- Leads four wires out through the side of a small motor's end cap and keeps any tug off their solder joints.
- Datum: core end z = 0; x runs from the motor axis toward the exit.
- Cap: window 16 mm wide at z = 0, narrowing 3° a side, 5.4 mm high. Beside it the wall's inner face is at x = 12.9, with pockets 18 mm wide and 2.3 high behind it.
- Coil insulator: octagon with its flat at x = 12.75.
- Circuit board tab: 9 mm wide, to x = 14.4, underside at z = 3.5; solder joints below it.
- Wires: 1 mm, centres at z = 2.7 and 2.1 mm apart.
- Lid: 0.8 mm thick, with six tongues 0.9 mm wide at the same pitch, reaching down to z = 3.1. It has countersunk 1.2 mm holes at x = 13.2, y = ±6.3.
- Pull on the wires: 10 N. Nothing beyond x = 17.
- 20,000 a year, near windings at up to 130 °C.

The pull has to end in the cap, not in the solder. Ears 17.6 mm over all lie behind the cap's wall, each overlapping the 16 mm window by 0.8 mm.

The body is 15.2 mm wide and 4.4 mm high, and ends at x = 15.8. Its 1.2 mm front wall has six open ways, 1.1 mm wide, with round floors at z = 2.3. Under the lid's tongues that leaves 0.8 mm for a 1 mm wire, so each wire is gripped. Four ways are used.

Behind the wall, a pocket 9.4 mm wide takes the board's tab and the joints below it. The back follows the insulator's octagon with 0.2 mm of play.

I mould it in heat-stabilised nylon, with 0.5° of draft outside and no undercuts. The pocket, ways and studs are drawn straight; the mould must give them the same draft, which moves a face by 0.024 mm at most. Two 1 mm studs, moulded plain and 1.2 mm high, pass through the lid and are heat-staked into its countersinks, flush, so the lid needs no screws.

The part in build123d (millimetres):

```python
"""Lead outlet, drawn with its studs staked over the lid; they are moulded plain, 1.2 high (staked = False)."""

from build123d import *

FRAME = 28
CAVITY_DEEP = 5.4
DRAFT_PLASTIC = 0.5
PLAY = 0.2  # clearance at moulded faces
POLES = 8
YOKE = 12.25
POLE_ANGLE = 360 / POLES
SLOT_COAT = 0.1
COIL_OUT = YOKE - SLOT_COAT
RIM_W = 0.6
TAB_W = 9
PAD_X = 13.2
OUTLET_W, OUTLET_H, OUTLET_FRONT, OUTLET_WALL = 15.2, 4.4, 15.8, 1.2
OUTLET_BACK = 11.6
STUD_D, STUD_L, STUD_Y, STUD_HEAD, STUD_HEAD_H = 1, 1.2, 6.3, 1.8, 0.3  # heat-staked flush over the lid
EARS_W, EAR_H, EAR_FRONT = 17.6, 2.1, 12.8  # ears behind the cap's wall take a pull on the leads
WAYS, WAY_PITCH, WAY_W, WIRE_D, WIRE_Z, PINCH = 6, 2.1, 1.1, 1, 2.7, 0.1
LID_T = CAVITY_DEEP - OUTLET_H - PLAY
ON_BASE = (Align.CENTER, Align.CENTER, Align.MIN)
OUTWARD = (Align.MIN, Align.CENTER)


def octagon(apothem, mode=Mode.ADD):
    return RegularPolygon(apothem, POLES, major_radius=False, rotation=POLE_ANGLE / 2, mode=mode)


def outlet_plan(front, width, back=OUTLET_BACK):
    with BuildSketch() as plan:
        with Locations((back, 0)):
            Rectangle(front - back, width, align=OUTWARD)
    return plan.sketch


staked = True

wall = OUTLET_FRONT - OUTLET_WALL
with BuildPart() as outlet:
    with BuildSketch():
        add(outlet_plan(OUTLET_FRONT, OUTLET_W))
        octagon(COIL_OUT + RIM_W + PLAY, Mode.SUBTRACT)
    extrude(amount=OUTLET_H, taper=DRAFT_PLASTIC)
    with BuildSketch():  # ears
        add(outlet_plan(EAR_FRONT, EARS_W))
        Rectangle(FRAME, OUTLET_W - 1, mode=Mode.SUBTRACT)
    extrude(amount=EAR_H, taper=DRAFT_PLASTIC)
    with BuildSketch(Plane.XY.offset(WIRE_Z - WIRE_D)):  # room for the board's tab and the soldered ends
        add(outlet_plan(wall, TAB_W + 2 * PLAY))
    extrude(amount=OUTLET_H, mode=Mode.SUBTRACT)
    with BuildSketch(Plane.YZ.offset(wall)):  # ways with round floors
        with Locations((0, WIRE_Z - WIRE_D / 2 + PINCH + OUTLET_H / 2)), GridLocations(WAY_PITCH, 0, WAYS, 1):
            SlotOverall(OUTLET_H, WAY_W, rotation=90)
    extrude(amount=OUTLET_WALL, mode=Mode.SUBTRACT)
    with Locations((PAD_X, 0, OUTLET_H)), GridLocations(0, 2 * STUD_Y, 1, 2):  # studs that hold the lid
        Cylinder(STUD_D / 2, LID_T if staked else STUD_L, align=ON_BASE)
        if staked:
            with Locations((0, 0, LID_T - STUD_HEAD_H)):
                Cone((STUD_D + PLAY) / 2, STUD_HEAD / 2, STUD_HEAD_H, align=ON_BASE)

result = outlet.part
```
